We need the pane that seven cameras and six lamps look and shine through, on the shelf side of a robot's mast.

It lies on a flat aluminium baffle and fills the slot between two plastic covers, 91 mm wide. At the slot's edges the covers' outer face is 3.5 mm above the baffle, and the pane should be flush with it. Below and above, the room ends at fixed parts 1,546 mm apart. The baffle has M3 threads in pairs, 76 mm apart across the slot, at 23, 378, 733, 1,088 and 1,443 mm from the lower end of that room.

Temperature runs from 0 to 40 °C, and it's assembled at 20. The pane gets wiped often and mustn't crack at its screws. It must not tint the pictures. 300 a year.

A flat, clear strip is all that the cameras need, so I laser-cut it from 3 mm clear acrylic. The laser leaves a clean edge, and annealing keeps it from crazing when it is wiped. Laid straight on the baffle, a 3 mm pane is 0.5 mm below the covers at the slot. I therefore put a plain M3 washer, 0.5 mm thick, under it at each of the ten screws, which brings it flush: 3 + 0.5 = 3.5 mm. A dab of silicone grease, which doesn't attack acrylic, holds each washer on the upright baffle until its screw is in.

It is 90 mm wide, half a millimetre clear on each side, and 1,543 mm long, with 1.5 mm free at each end.

The difficulty is growth. Acrylic expands about 47 millionths per kelvin more than the aluminium under it. From the middle pair of screws to the farthest is 710 mm, so 20 K moves the pane 0.000047 × 710 × 20 = 0.67 mm against its screw. I therefore make all ten holes 5 mm for the M3 screws, which gives 1 mm each way. The screws have flanged heads that cover the wide holes, and they are only snug, so that the pane can slide. The corners are rounded to 2 mm.

The model, in CadQuery:

```python
"""Scan window. Fills the slot between the covers, and lies on 0.5 mm washers to be flush with them.

The origin is the middle of the pane's back, 773 mm above the lower end of its room; Y points up the mast.
"""

import cadquery as cq


def grid(xs, ys):
    return [(x, y) for x in xs for y in ys]


WALL = 3
BAND_TOP = 313
MAST_TOP = 1870
CAP_H = 11
SCAN_W = 90
PANE_SCREWS, PANE_HOLE = grid((-38, 38), range(-750, 671, 355)), 5  # the holes let the acrylic grow by 1 mm each way

pane = (
    cq.Workplane("XY")
    .box(SCAN_W, MAST_TOP - CAP_H - BAND_TOP - 3, WALL, centered=(True, True, False))
    .edges("|Z")
    .fillet(2)
    .faces(">Z")
    .workplane(origin=(0, 0, 0))
    .pushPoints(PANE_SCREWS)
    .hole(PANE_HOLE)
)

result = pane
```
